Rear panel of a low mobile platform; it carries the operator's controls. Seen from outside, from the middle of its face, x right and z up:
- Floor plate and deck are 120 apart. Their edges run straight to x = ±190, then turn 45° along corner cuts of 60 × 60. Stay flush with them.
- Side panels, 3 thick and flush with the same edges, end 1.5 short of the corner cuts.
- Posts 3 mm inside: M3 threads at x = ±177, z = −55, 0, 55.
- Stop button, 22 mm barrel: (135, 0).
- Charge socket, M16: (−135, 0). Reset button, M16: (−135, 37). Selector, 22 mm barrel with locating lug on top: (−135, −35).
- Main switch: (−48, 0), 12 mm centre hole, four M4 screws on a 48 square.
- Lamp, M10: (92, 0). Sockets, M16: (55, 0), (20, 0). Aerial, M12: (55, 37).
- Range sensors, M14: (0, 37), and one on each corner face, 47 from the corner and 32 up.
- Hand forces only. 20 a year.

One bent sheet covers the rear and both corner faces, so the corners need no panels or fixings of their own. It is 3 mm 5052, which fills the recess over the posts and bends cleanly at an inside radius of 4 mm.

Each wing is 83 mm long on a corner face of 84.9 mm, which keeps it 0.8 mm from the end of the side panel, and the height is 119.2 mm in the 120 mm gap. Both leave room for paint and bending error.

All openings are cut flat, before bending. Those for threaded barrels are 0.5 mm over size, so the parts still pass after painting. The selector's hole has a notch 3.5 mm wide at the top, which takes its lug and stops it turning with the knob.

Six countersunk M3 holes hold the panel. At x = ±177 their heads end about 7 mm before the bends begin, so they sit on flat sheet.

The part in CadQuery (millimetres):

```python
"""Rear wall."""

import math
import cadquery as cq

WIDTH = 500
CORNER = 60
CLEARANCE = 40
FLOOR_T = 10
WALL_H = 120
FLOOR_Z = CLEARANCE + FLOOR_T
MID_Z = FLOOR_Z + WALL_H / 2
WALL_T, WALL_BEND_R, WALL_PLAY = 3, 4, 0.8
WING = 83  # a corner facet, from its bend to its free edge
WALL_ROWS = (-55, 0, 55)  # screws, from the wall's middle
PORT_Z = 147
FACET_PORT_Z = 142
FACET_PORT_AT = 47
PORT_HOLE = 14.5  # for M14 x 1, with room for the paint
END_POST_X = 177
SIDES = (-1, 1)
CORNERS = [(-1, -1), (1, -1), (1, 1), (-1, 1)]
END_SCREWS = [(sx * END_POST_X, z) for sx in SIDES for z in WALL_ROWS]
STOP_X, SWITCH_X, INLET_X = -135, 48, 135  # from the wall's middle, to the left as seen from outside
STOP_HOLE, SWITCH_HOLE, SWITCH_PITCH, INLET_HOLE = 22.5, 12, 48, 16.5  # IEC 60947-5-1, cam switch and GX16, with room for the paint
LAMP_X, PAYLOAD_X, NETWORK_X = -92, -55, -20  # likewise to the left, with the aerial over the payload socket
LAMP_HOLE, OUTLET_HOLE, AERIAL_HOLE = 10.5, 16.5, 12.5  # M10, M16 for M12 sockets to IEC 61076-2-101, and M12, with room for the paint
RESET_HOLE = 16.5
RELEASE_Z = 75
NOTCH_W = 3.5
NOTCH_TO = 13.2
CLEAR = {3: 3.4, 4: 4.5, 5: 5.5, 6: 6.6}
SINK = 2.24  # head of an ISO 10642 screw, in diameters


def facet_port(sx):
    """A port on the outer face of an end wall's wing, with z outward."""
    run = FACET_PORT_AT * math.cos(math.radians(45))
    return cq.Plane((sx * (WIDTH / 2 - CORNER + run), run, FACET_PORT_Z - MID_Z), xDir=(0, 0, 1), normal=(sx, -1, 0))


REAR_HOLES = [  # x to the right as seen from outside, z, diameter
    (-STOP_X, 0, STOP_HOLE), (-INLET_X, 0, INLET_HOLE), (-INLET_X, PORT_Z - MID_Z, RESET_HOLE), (-SWITCH_X, 0, SWITCH_HOLE),
    (-LAMP_X, 0, LAMP_HOLE), (-PAYLOAD_X, 0, OUTLET_HOLE), (-NETWORK_X, 0, OUTLET_HOLE), (-PAYLOAD_X, PORT_Z - MID_Z, AERIAL_HOLE),
    *[(-SWITCH_X + sx * SWITCH_PITCH / 2, sz * SWITCH_PITCH / 2, CLEAR[4]) for sx, sz in CORNERS],
]
NOTCHED_HOLES = [(-INLET_X, RELEASE_Z - MID_Z)]

half, run = WIDTH / 2 - CORNER, WING * math.cos(math.radians(45))
mitre, step = WALL_T * math.tan(math.radians(22.5)), WALL_T * math.cos(math.radians(45))
wall = (
    cq.Workplane("XY")
    .polyline([(-half - run, run), (-half, 0), (half, 0), (half + run, run), (half + run - step, run + step),
               (half - mitre, WALL_T), (mitre - half, WALL_T), (step - half - run, run + step)])
    .close()
    .extrude((WALL_H - WALL_PLAY) / 2, both=True)
    .edges("|Z")
    .edges(cq.selectors.BoxSelector((-half, WALL_T / 2, -1), (half, WALL_T * 1.5, 1)))
    .fillet(WALL_BEND_R)
    .edges("|Z")
    .edges("<Y")
    .fillet(WALL_BEND_R + WALL_T)
)
for sx in SIDES:
    wall = wall.copyWorkplane(cq.Workplane(facet_port(sx))).hole(PORT_HOLE, 2 * WALL_T)

wall = wall.copyWorkplane(cq.Workplane("XZ"))
for x, z, d in [(0, PORT_Z - MID_Z, PORT_HOLE), *REAR_HOLES]:
    wall = wall.pushPoints([(x, z)]).hole(d, 2 * WALL_T)
wall = (
    wall.pushPoints(NOTCHED_HOLES)
    .hole(STOP_HOLE, 2 * WALL_T)
    .pushPoints([(x, z + NOTCH_TO / 2) for x, z in NOTCHED_HOLES])
    .rect(NOTCH_W, NOTCH_TO)
    .cutBlind(-2 * WALL_T)
    .pushPoints(END_SCREWS)
    .cskHole(CLEAR[3], SINK * 3, 90, 2 * WALL_T)
)

result = wall
```
